- Road wheel for a solar toy car. One piece fits all four places, 40,000 a year.
- The axle centre is 15 mm above the floor.
- Datum: the wheel's back plane, facing the car. The 2 mm wire axle (1.974 to 2.000) ends 7.5 mm beyond it. The wheel may reach 12 mm beyond it.
- The wheel turns with the axle and is pressed on by a child's hand. It must stop at the right depth by itself and cover the wire's end.
- Load: up to 35 N on the tread when someone leans on the car. The driven pair passes 3.5 mN·m.
- At most 2 g each.
- Up to 60 °C in the sun.
- The tool must open straight, without side slides.

A solid 30 mm polypropylene wheel, 9 mm wide, would weigh 5.7 g. So this one is a cup, open toward the car, at about 1.6 g. It has a 1.2 mm face with six windows, and behind each spoke a 1.1 mm rib ties the hub to the rim.

The bore is blind and ends at 7.5 mm, which sets the depth and hides the wire. A 2.1 mm guide leads to a 1.9 mm grip over the last 2.5 mm, from 5.0 to 7.5 mm. The tread is at full diameter from 5.7 to 7.2 mm, so the floor's push passes straight through the grip and hardly tilts the wheel.

To do without slides, the tool parts round the tread at 5.7 mm. The three rows of blocks step down 0.25 mm each from there toward the open back, and their grooves are only 0.2 mm deep. The windows open along the axle, so they need no slides either.

The model, in FreeCAD:

```python
"""Wheel. One cup-shaped moulding: treaded rim, raised face with six windows, ribs and hub."""

import math
import FreeCAD as App
import Part
from FreeCAD import Vector

PRESS_BORE = 1.9  # in polypropylene, 0.1 tight on the shafts
GUIDE_BORE = 2.1  # leads the shaft up to the land
WHEEL_LAND = 2.5
LEAD_IN = 0.3  # at the mouth of every press bore
DRAFT = 1
WHEEL_R, WHEEL_W = 15, 9
TREAD_BLOCKS, TREAD_ROWS, TREAD_ROW, TREAD_DRAFT = 84, 3, 1.9, 0.7
GROOVE_W, GROOVE_DEPTH, GROOVE_SLANT = 0.45, 0.2, 30
PARTING, ROW_STEP = TREAD_ROWS * TREAD_ROW, 0.25  # the rows step down from the parting line, so that the tread leaves the mould
SHOULDER_Z, SIDEWALL_R, SIDEWALL_Z = 7.2, 13, 8.6
BEAD_R, GUTTER_Z = 12.5, 8.2
FACE_R, WHEEL_WALL = 11.8, 1.2
FACE_BACK, GUTTER_BACK = WHEEL_W - WHEEL_WALL, GUTTER_Z - WHEEL_WALL
RIM_BORE_R = 13.5
WINDOWS, WINDOW_IN, WINDOW_OUT, WINDOW_CORNER, SPOKE_W = 6, 4.8, 9.7, 0.6, 2.4
DIMPLE_AT, DIMPLE_D, DIMPLE_DEPTH = 3.6, 0.9, 0.4
RING_IN, RING_OUT = 1.55, 2.05
HUB_R, HUB_END, HUB_FILLET = 2.3, 0.8, 0.6
BORE_FLOOR = 7.5
RIB_W, RIB_END, RIB_WAIST = 1.1, 2.5, 6.2

ORIGIN, X_AXIS, Z_AXIS = Vector(0, 0, 0), Vector(1, 0, 0), Vector(0, 0, 1)


def xz(*points):
    """Points (radius, height) on the XZ plane."""
    return [Vector(x, 0, z) for x, z in points]


def revolved(*parts):
    """The solid of revolution about Z of a closed profile, given as edges and wires in order."""
    edges = [edge for part in parts for edge in part.Edges]
    return Part.Face(Part.Wire(edges)).revolve(ORIGIN, Z_AXIS, 360)


def polar(shape, count, start=0):
    """Copies of a shape, evenly spaced about Z from the start angle."""
    return [shape.rotated(ORIGIN, Z_AXIS, start + i * 360 / count) for i in range(count)]


def tapered_block(length, width, height, taper):
    """A block centred on z = 0, which narrows on all four sides on its way up."""
    x, y, inset = length / 2, width / 2, height * math.tan(math.radians(taper))
    block = Part.makeWedge(-x, 0, -y, -y + inset, -x + inset, x, height, y, y - inset, x - inset)
    return block.rotated(ORIGIN, X_AXIS, 90)


def shoulder_arc(sidewall, shoulder):
    """The arc that leaves the sidewall level and drops to the shoulder."""
    width, drop = shoulder.x - sidewall.x, sidewall.z - shoulder.z
    radius, half = (width**2 + drop**2) / (2 * drop), math.atan2(drop, width)
    middle = sidewall + Vector(radius * math.sin(half), 0, -radius * (1 - math.cos(half)))
    return Part.Arc(sidewall, middle, shoulder).toShape()


def corner_fillet(before, corner, after, radius):
    """Start, middle and end of the arc that rounds a corner between two lines."""
    u, v = (before - corner).normalize(), (after - corner).normalize()
    half = u.getAngle(v) / 2
    reach = radius / math.tan(half)
    middle = corner + (u + v).normalize() * (radius / math.sin(half) - radius)
    return corner + u * reach, middle, corner + v * reach


def bore_cutter(diameter, mouth, depth):
    """A bore with its lead-in, from z = mouth over depth (negative: downward)."""
    r, way = diameter / 2, math.copysign(1, depth)
    return revolved(Part.makePolygon(xz((0, mouth), (r + LEAD_IN, mouth), (r, mouth + way * LEAD_IN),
                                        (r, mouth + depth), (0, mouth + depth), (0, mouth))))


def hub_bore(diameter, mouth, depth, land):
    """A guide bore from z = mouth, which narrows to the press diameter for the last of its depth."""
    way = math.copysign(1, depth)
    guide = bore_cutter(GUIDE_BORE, mouth, depth - way * (land + LEAD_IN))
    end, r = mouth + depth, diameter / 2
    step = end - way * (land + LEAD_IN)
    press = revolved(Part.makePolygon(xz((0, step), (GUIDE_BORE / 2, step), (r, end - way * land),
                                         (r, end), (0, end), (0, step))))
    return guide.fuse(press).removeSplitter()


def shoulder_groove():
    """Every second groove of the outer tread row runs on, slanted, over the shoulder."""
    length = 3 * (WHEEL_R - SIDEWALL_R)
    groove = Part.makeBox(length, GROOVE_W, WHEEL_W - PARTING, Vector(WHEEL_R - length / 2, -GROOVE_W / 2, PARTING))
    groove = groove.rotated(Vector(WHEEL_R, 0, 0), Z_AXIS, -GROOVE_SLANT)
    shoulder, sidewall = xz((WHEEL_R - GROOVE_DEPTH, SHOULDER_Z), (SIDEWALL_R, SIDEWALL_Z - GROOVE_DEPTH))
    core = revolved(
        Part.makePolygon([sidewall, *xz((SIDEWALL_R, WHEEL_W), (0, WHEEL_W), (0, 0), (shoulder.x, 0)), shoulder]),
        shoulder_arc(sidewall, shoulder),
    )
    return groove.cut(core)


def wheel_ribs():
    """A rib behind each spoke, scooped out between hub and rim."""
    rib = tapered_block(2 * (RIM_BORE_R + GROOVE_DEPTH), RIB_W, FACE_BACK - RIB_END, DRAFT)
    rib = rib.rotated(ORIGIN, X_AXIS, 180).translated(Vector(0, 0, FACE_BACK))
    bars = polar(rib, WINDOWS // 2, 180 / WINDOWS)
    ribs = bars[0].multiFuse(bars[1:]).removeSplitter()
    start, waist, end = xz((HUB_R, RIB_END), ((HUB_R + RIM_BORE_R) / 2, RIB_WAIST), (RIM_BORE_R, RIB_END))
    scoop = revolved(Part.Arc(start, waist, end).toShape(), Part.makePolygon([end, start]))
    return ribs.cut(scoop)


def window_cutter():
    """The window on the +x side, between two spokes."""
    half, side = math.pi / WINDOWS, SPOKE_W / 2
    y_in = WINDOW_IN * math.tan(half) - side / math.cos(half)
    angle = half - math.asin(side / WINDOW_OUT)
    x_out, y_out = WINDOW_OUT * math.cos(angle), WINDOW_OUT * math.sin(angle)
    low, high = Vector(x_out, -y_out, WHEEL_W), Vector(x_out, y_out, WHEEL_W)
    sides = Part.makePolygon([high, Vector(WINDOW_IN, y_in, WHEEL_W), Vector(WINDOW_IN, -y_in, WHEEL_W), low])
    rim = Part.Arc(low, Vector(WINDOW_OUT, 0, WHEEL_W), high).toShape()
    window = Part.Face(Part.Wire([*sides.Edges, rim])).extrude(Vector(0, 0, -WHEEL_WALL))
    corners = [e for e in window.Edges if e.BoundBox.ZLength > WHEEL_WALL / 2]
    return window.makeFillet(WINDOW_CORNER, corners)


slope, row_draft = math.tan(math.radians(DRAFT)), TREAD_ROW * math.tan(math.radians(TREAD_DRAFT))
rows = [(WHEEL_R - ROW_STEP * (TREAD_ROWS - 1 - row) - row_draft, row * TREAD_ROW) for row in range(TREAD_ROWS)]
steps = [point for r, z in rows for point in ((r, z), (r + row_draft, z + TREAD_ROW))]
ribs, groove = wheel_ribs(), shoulder_groove()

shoulder, sidewall = xz((WHEEL_R, SHOULDER_Z), (SIDEWALL_R, SIDEWALL_Z))
hub_end, hub_corner, face_edge = xz((HUB_R, HUB_END), (HUB_R + slope * (FACE_BACK - HUB_END), FACE_BACK),
                                    (FACE_R - WHEEL_WALL, FACE_BACK))
gutter_edge, rim_corner, rim_end = xz((FACE_R, GUTTER_BACK), (RIM_BORE_R - slope * GUTTER_BACK, GUTTER_BACK),
                                      (RIM_BORE_R, 0))
hub_fillet = corner_fillet(hub_end, hub_corner, face_edge, HUB_FILLET)
rim_fillet = corner_fillet(gutter_edge, rim_corner, rim_end, HUB_FILLET)
wheel = revolved(
    Part.makePolygon([sidewall, *xz((BEAD_R, SIDEWALL_Z), (BEAD_R, GUTTER_Z), (FACE_R, GUTTER_Z), (FACE_R, WHEEL_W),
                                    (0, WHEEL_W), (0, HUB_END)), hub_end, hub_fillet[0]]),
    Part.Arc(*hub_fillet).toShape(),
    Part.makePolygon([hub_fillet[2], face_edge, gutter_edge, rim_fillet[0]]),
    Part.Arc(*rim_fillet).toShape(),
    Part.makePolygon([rim_fillet[2], rim_end, *xz(*steps), shoulder]),
    shoulder_arc(sidewall, shoulder),
)
wheel = wheel.fuse(ribs).removeSplitter()

wheel = wheel.cut(polar(window_cutter(), WINDOWS))

mark_floor = WHEEL_W - DIMPLE_DEPTH
ring = Part.makeCylinder(RING_OUT, DIMPLE_DEPTH, Vector(0, 0, mark_floor)).cut(
    Part.makeCylinder(RING_IN, DIMPLE_DEPTH, Vector(0, 0, mark_floor)))
dimple = Part.makeCylinder(DIMPLE_D / 2, DIMPLE_DEPTH, Vector(DIMPLE_AT, 0, mark_floor))
wheel = wheel.cut([ring, *polar(dimple, WINDOWS)])

wheel = wheel.cut(hub_bore(PRESS_BORE, HUB_END, BORE_FLOOR - HUB_END, WHEEL_LAND))

for row, (r, z) in enumerate(rows):  # each row is staggered by half a block
    notch = tapered_block(2 * GROOVE_DEPTH, GROOVE_W, TREAD_ROW, TREAD_DRAFT).translated(Vector(r, 0, z))
    wheel = wheel.cut(polar(notch, TREAD_BLOCKS, row % 2 * 180 / TREAD_BLOCKS))

wheel = wheel.cut(polar(groove, TREAD_BLOCKS // 2, 180 / TREAD_BLOCKS))

# the grooves between them run out at the shoulder
notch = Part.makeBox(2 * GROOVE_DEPTH, GROOVE_W, WHEEL_W - PARTING,
                     Vector(WHEEL_R - GROOVE_DEPTH, -GROOVE_W / 2, PARTING))
wheel = wheel.cut(polar(notch, TREAD_BLOCKS // 2, -180 / TREAD_BLOCKS))

result = wheel.removeSplitter()
Part.show(result)
```
